This block gathers the water of a three-piston pump and feeds an outlet and an unloading valve. Datum: the pump head's top face, x from the middle valve along the row, y up, z across the row.

- Valves at x -22, 0 and 22: 16 mm seats stand 6 mm proud, each with a 12 mm room 12 mm high above it.
- Return port, 6 mm, at x 46.
- Four M6 holes at x -20 and 24, z ±15.
- Two cartridges enter along x from x = 86, at y 27: the unloader at z 0, reaching x 30 with a ball room behind it, and the outlet at z -31, reaching x 7. Both have M20 x 1 threads and ringed lands of 18, 17 and 16 mm.
- The unloader senses outlet pressure at x 57.5.
- Detergent valve, M10 x 1, at x 42, z -31, its seat at y 57.

Pressure peaks at 200 bar, in tap water. 20,000 yearly.

Dense metal matters most at 200 bar, so the block is forged from 6061-T6, machined and anodised against the water.

The two cartridges lie side by side in barrels of 13 mm radius. Round an 18 mm bore that leaves 4 mm of wall and a hoop stress of about 57 MPa, before the cross holes raise it.

All passages are straight drillings. A 7 mm gallery from the far end joins two valves to the unloader's ball room, which the third feeds directly. Two 5.5 mm holes from the rear link the bores: one feeds the outlet, the other carries its pressure back to the unloader. Taper plugs close the open ends.

Each cartridge bore widens outward from 16 to 17 to 18 mm. A ring therefore passes the cross holes without touching their edges, and meets its own bore at a 30 degree lead-in.

The forging lies on its base with 4 degrees of draft on the barrels. A ribbed boss carries the detergent valve. Screw seats are cut into the top.

The part in CadQuery (millimetres):

```python
"""Manifold. The axes run as in the brief, but its datum lies here at x 0, y 78, z 158."""

import cadquery as cq
from math import radians, tan

SIDES = (-1, 1)
FACES = {"+X": "YZ", "-X": "ZY", "+Y": "ZX", "-Y": "XZ", "+Z": "XY"}
LEAD, LEAD_ANGLE = 0.45, 30  # a side, at every bore that a seal enters
HEAD_Z = 134
BLOCK_TOP = 78
VALVE_X = (-22, 0, 22)
BYPASS_X = 46
GALLERY_Y, GALLERY_Z, OUTLET_Z, MANIFOLD_END, BARREL_R = 105, 158, 127, 86, 13
MANIFOLD_SCREWS = [(x, GALLERY_Z + s * 15) for x in (-20, 24) for s in SIDES]
SEAT_D = 16
SEAT_L = 12
CHAMBER_D = 12
CHAMBER_L = 12
PORT_D = 6
CHECK_X, BYPASS_SEAT_X, FEED_X, PILOT_X, INJECTOR_X, INJECTOR_Y, PLUG_Z, GALLERY_END, SCREW_Y = 7, 30, -4, 57.5, 42, 135, 180, -36, 109
BALL_ROOM = 16.7
STEPS, GLAND_THREAD, GLAND_DEPTH = [(SEAT_D + 2, 66.5), (SEAT_D + 1, 54), (SEAT_D, 39.5)], (20, 1), 17.5
END_PLAY = 0.1
INJECTOR_DEPTH = 18


def sealing(name, face, mouths, d, depth, start=0):
    """A seal's bore with its lead-in."""
    return (name, face, mouths, d, depth, "bore"), (name, face, mouths, d, start, "lead")


BORES = [(MANIFOLD_END, GALLERY_Y, z) for z in (GALLERY_Z, OUTLET_Z)]
# name, face, mouths, d, depth, kind
MANIFOLD_HOLES = [
    *sealing("valve seats", "-Y", [(x, BLOCK_TOP, GALLERY_Z) for x in VALVE_X], SEAT_D, SEAT_L / 2),
    ("valve chambers", "-Y", [(x, BLOCK_TOP, GALLERY_Z) for x in VALVE_X], CHAMBER_D, SEAT_L / 2 + CHAMBER_L, "flat"),
    ("ports", "-Y", [(x, BLOCK_TOP, GALLERY_Z) for x in (*VALVE_X, BYPASS_X)], PORT_D, GALLERY_Y - BLOCK_TOP - 1, "drill"),
    ("screws", "-Y", [(x, BLOCK_TOP, z) for x, z in MANIFOLD_SCREWS], 6.6, 34, "drill"),
    *[("steps", "+X", BORES, d, MANIFOLD_END - end, "bore") for (d, _), (_, end) in zip(STEPS, STEPS[1:])],
    ("unloader", "+X", BORES[:1], SEAT_D, MANIFOLD_END - BYPASS_SEAT_X + END_PLAY, "bore"),
    ("outlet", "+X", BORES[1:], SEAT_D, MANIFOLD_END - CHECK_X + END_PLAY, "bore"),
    ("ball chamber", "+X", BORES[:1], CHAMBER_D, MANIFOLD_END - BYPASS_SEAT_X + BALL_ROOM, "flat"),
    ("outlet feed", "+X", BORES[1:], CHAMBER_D, MANIFOLD_END - FEED_X + 4, "flat"),
    ("threads", "+X", BORES, GLAND_THREAD[0], GLAND_DEPTH, GLAND_THREAD[1]),
    *[("steps", "+X", BORES, d, MANIFOLD_END - start, "lead") for d, start in STEPS],
    ("gallery", "-X", [(GALLERY_END, GALLERY_Y, GALLERY_Z)], 7, 52, "drill"),
    ("plug", "-X", [(GALLERY_END, GALLERY_Y, GALLERY_Z)], 8, 9.5, 1),
    ("feed and pilot", "+Z", [(x, GALLERY_Y, PLUG_Z) for x in (FEED_X, PILOT_X)], 5.5, 49, "drill"),
    ("plugs", "+Z", [(x, GALLERY_Y, PLUG_Z) for x in (FEED_X, PILOT_X)], 8, 9.5, 1),
    ("screw seats", "+Y", [(x, SCREW_Y + 10, z) for x, z in MANIFOLD_SCREWS], 10.5, 10, "flat"),
    ("injector chamber", "+Y", [(INJECTOR_X, INJECTOR_Y, OUTLET_Z)], 9, INJECTOR_DEPTH, "flat"),
    ("suction port", "+Y", [(INJECTOR_X, INJECTOR_Y, OUTLET_Z)], 3, INJECTOR_DEPTH + 6, "drill"),
    ("injector", "+Y", [(INJECTOR_X, INJECTOR_Y, OUTLET_Z)], 10, 12, 1)]


def revolved(points):
    """A solid of revolution about z from (diameter, z) corners."""
    return cq.Workplane("XZ").polyline([(d / 2, z) for d, z in points]).close().revolve(360, (0, 0, 0), (0, 1, 0))


def tapered(d_start, d_end, start, end):
    return revolved([(0, start), (d_start, start), (d_end, end), (0, end)])


def lead_in(d, depth=0):
    """The cone at the mouth of a bore that runs toward -z."""
    return tapered(d + 2 * LEAD, d - 2 * LEAD, -depth, -depth - 2 * LEAD / tan(radians(LEAD_ANGLE)))


def drilled(piece, table):
    for _, face, mouths, d, depth, kind in table:
        if kind in ("flat", "bore", "lead"):
            hole = [(d, -depth), (0, -depth)]
        else:
            core, deep = (d, depth) if kind == "drill" else (d - kind, depth + 2 * kind)
            hole = [(d, -depth), (core, -depth), (core, -deep), (0, -deep - 0.3 * core)]
        tool = lead_in(d, depth) if kind == "lead" else revolved(dict.fromkeys([(0, 2), (d, 2), *hole]))
        for p in mouths:
            mouth = cq.Workplane(FACES[face], origin=p).plane.location
            piece = piece.cut(cq.Workplane(obj=tool.val().moved(mouth)))
    return piece


def drafted(length, width, radius, height, angle):
    """A round-cornered prism that narrows upward from z = 0."""
    profile = cq.Sketch().rect(length, width).vertices().fillet(radius)
    # drawn 1 mm too tall, then trimmed to its height
    return (
        cq.Workplane("XY")
        .placeSketch(profile)
        .extrude(height + 1, taper=angle)
        .intersect(cq.Workplane("XY").box(2 * length, 2 * width, height, centered=(True, True, False)))
    )


def manifold_forging():
    """Forged lying on its base, z up from the plane of its two bores."""
    low, end, rear = BLOCK_TOP - GALLERY_Y - 1, MANIFOLD_END + 1.5, -PLUG_Z - 2
    start = GALLERY_END - 1

    gallery = cq.Workplane("YZ", origin=(start, -GALLERY_Z, 0)).circle(BARREL_R).extrude(end - start)

    # the outlet's barrel stops short, at an end with draft both ways
    outlet_end = FEED_X - 11
    slope = 20 * tan(radians(4))
    outlet = (
        cq.Workplane("YZ", origin=(start, -OUTLET_Z, 0))
        .circle(BARREL_R)
        .extrude(end - start)
        .intersect(
            cq.Workplane("XZ", origin=(0, -OUTLET_Z, 0))
            .polyline([(outlet_end, 0), (outlet_end + slope, 20), (end + 1, 20), (end + 1, -20), (outlet_end + slope, -20)])
            .close()
            .extrude(20, both=True)
        )
    )

    length, width = PILOT_X + 11 - start, -HEAD_Z - rear
    block = (
        drafted(length, width, 5, 7, 3)
        .union(drafted(length, width, 5, -low, 3).mirror("XY"))
        .translate((start + length / 2, rear + width / 2, 0))
    )

    boss = tapered(22, 18, 0, INJECTOR_Y - GALLERY_Y + 1)
    rib = drafted(6.6, 5, 1.8, INJECTOR_Y - GALLERY_Y - 2, 3).translate((9.3, 0, 0))
    for i in range(10):  # the injector's boss is ribbed
        boss = boss.union(rib.rotate((0, 0, 0), (0, 0, 1), 18 + 36 * i))

    return (
        block.union(gallery)
        .union(outlet)
        .union(boss.translate((INJECTOR_X, -OUTLET_Z, 0)))
        .rotate((0, 0, 0), (1, 0, 0), -90)
        .translate((0, GALLERY_Y, 0))
    )


manifold = manifold_forging().intersect(
    cq.Workplane("XY", origin=(GALLERY_END, BLOCK_TOP, 0))
    .box(MANIFOLD_END - GALLERY_END, INJECTOR_Y - BLOCK_TOP, PLUG_Z, centered=False)
)

result = drilled(manifold, MANIFOLD_HOLES)
```
